This spindle carries a left bicycle pedal from the crank as a cantilever. Distances run outward from the crank's face.

Crank: 9/16 x 20 left-hand thread, eye 12 mm thick, tightened to 40 N m with a 15 mm spanner, jaws up to 7 mm. The pedal body starts at 13 mm with a 20.6 mm mouth.

Inner bearing: thirteen 3.175 mm balls run directly on the spindle, on a 14.2 mm circle at 19.9 mm, with 45 degree contact that stops the body moving inward. Their cup is 17.46 mm inside, its rim at 16.4 mm, with a 12 mm hole ending at 23 mm. The body's bore narrows to 11.8 mm at 61 mm.

Outer end: a 5/16 x 26 thread takes a bearing cone from 92.9 to 100 mm, a 0.91 mm washer with a 2 mm wide tab reaching in to 3.1 mm radius, and a 4 mm nut. A cap closes at 105.9 mm.

Load: 1,500 N at 61 mm; the outer balls, at 93.6 mm, take 836 N. Rain, salt. Keep it light. Yearly need: 300,000.

The load bends the spindle most toward the crank: 61.6 N m at the ball track and 93 N m at the thread relief. A 10.95 mm shank and a 12.6 mm relief both hold this to about 480 MPa. Farther out the moment falls, so the shank tapers over 42 mm to the 7.94 mm tip.

It is 16MnCr5, cold headed, because turning it from 18.8 mm bar would waste about 60%. Threads and the collar's grooves, the mark of a left pedal, are rolled. Case hardening gives the 1.7 mm radius track its hardness, and it is then ground. An e-coat resists salt.

The flats are 14.9 mm apart and 8.3 mm long. Behind them a 16.9 mm shield runs 0.28 mm inside the cup, and the collar's back stands 0.4 mm off its rim, which makes a greased labyrinth. At the tip a slot 2.38 mm wide and 9 mm long takes the washer's tab wherever the cone is set.

The model, in CadQuery:

```python
"""Spindle. z runs along it toward the crank, 0 at the pedal body's crank-side face; the crank's face is at z = 13."""

from math import radians, sin, tan
import cadquery as cq

BALL_D = 3.175
RACE_R = 1.7
BALL_PLAY = 0.01
CUP_D = 20.4
CUP_T = 1.47
INNER_SEAT_X = -10
CUP_ARC_R = CUP_D / 2 - CUP_T - RACE_R
CONTACT = (RACE_R - BALL_D / 2 - BALL_PLAY) * sin(radians(45))  # from a race's centre to the ball's
BALL_R, BALL_Z = CUP_ARC_R + CONTACT, CUP_T + RACE_R - CONTACT  # above the cup's seat
TRACK_R, TRACK_Z = BALL_R + CONTACT, BALL_Z - CONTACT
SHANK_R = TRACK_R - RACE_R
CRANK_D = 14.28
SHOULDER_Z, CRANK_L, CRANK_CHAMFER = 13, 12, 0.75
RELIEF_D, RELIEF_L, RELIEF_R = 12.6, 2, 1
THREAD_Z = SHOULDER_Z + RELIEF_L + (CRANK_D - RELIEF_D) / 2
COLLAR_D, COLLAR_Z = 18.8, -3
FLATS, FLAT_Z, RUNOUT_ANGLE = 14.9, 4.7, 30  # for a 15 mm spanner
GROOVES, GROOVE_STEP, GROOVE_D, GROOVE_DEPTH = 10, 10, 2.4, 0.2  # a rolled knurl, the sign of a left pedal
GROOVE_ANGLES = [(i - (GROOVES - 1) / 2) * GROOVE_STEP for i in range(GROOVES)]
GROOVE_R = (COLLAR_D + GROOVE_D) / 2 - GROOVE_DEPTH
SHIELD_D = 16.9  # with the collar's back it makes a greased labyrinth round the cup's rim
TIP_D = 7.94
TIP_Z = -92.4
TIP_L = 15
TAPER_L = 42
SLOT_W, SLOT_DEPTH, SLOT_L = 2.381, 1.2, 9

end, track, root = SHOULDER_Z + CRANK_L, INNER_SEAT_X + TRACK_Z, TIP_Z + TIP_L


def corner(r, z):
    return cq.selectors.NearestToPointSelector((r, z, 0))


profile = (
    cq.Sketch()
    .polygon([
        (0, TIP_Z), (TIP_D / 2, TIP_Z), (TIP_D / 2, root), (SHANK_R, root + TAPER_L), (SHANK_R, track + RACE_R),
        (SHIELD_D / 2, track + RACE_R), (SHIELD_D / 2, COLLAR_Z), (COLLAR_D / 2, COLLAR_Z), (COLLAR_D / 2, SHOULDER_Z),
        (RELIEF_D / 2, SHOULDER_Z), (RELIEF_D / 2, SHOULDER_Z + RELIEF_L), (CRANK_D / 2, THREAD_Z),
        (CRANK_D / 2, end), (0, end), (0, TIP_Z),
    ])
    .vertices(corner(SHANK_R, track + RACE_R)).fillet(RACE_R).reset()
    .vertices(corner(COLLAR_D / 2, COLLAR_Z) + corner(COLLAR_D / 2, SHOULDER_Z)).fillet(0.5).reset()
    .vertices(corner(RELIEF_D / 2, SHOULDER_Z) + corner(RELIEF_D / 2, SHOULDER_Z + RELIEF_L)).fillet(RELIEF_R).reset()
    .vertices(corner(TIP_D / 2, TIP_Z)).chamfer(0.7).reset()
    .vertices(corner(CRANK_D / 2, end)).chamfer(CRANK_CHAMFER).reset()
)
spindle = cq.Workplane("XZ").placeSketch(profile).revolve(360, (0, 0, 0), (0, 1, 0))

runout = FLAT_Z - FLATS / 2 / tan(radians(RUNOUT_ANGLE))
flat = (
    cq.Workplane("YZ")
    .polyline([(FLATS / 2, SHOULDER_Z), (FLATS / 2, FLAT_Z), (FLATS, runout), (FLATS, SHOULDER_Z)])
    .close()
    .extrude(COLLAR_D, both=True)
)
spindle = spindle.cut(flat).cut(flat.mirror("XZ"))

groove = (
    cq.Workplane("XY", origin=(0, 0, FLAT_Z))
    .moveTo(GROOVE_R, 0)
    .circle(GROOVE_D / 2)
    .extrude(SHOULDER_Z - FLAT_Z)
)
for half in (0, 180):
    for angle in GROOVE_ANGLES:
        spindle = spindle.cut(groove.rotate((0, 0, 0), (0, 0, 1), half + angle))

slot = (
    cq.Workplane("YZ", origin=(SLOT_DEPTH - TIP_D / 2, 0, TIP_Z))
    .slot2D(2 * SLOT_L, SLOT_W, 90)
    .extrude(-SLOT_DEPTH)
)
spindle = spindle.cut(slot)

result = spindle
```
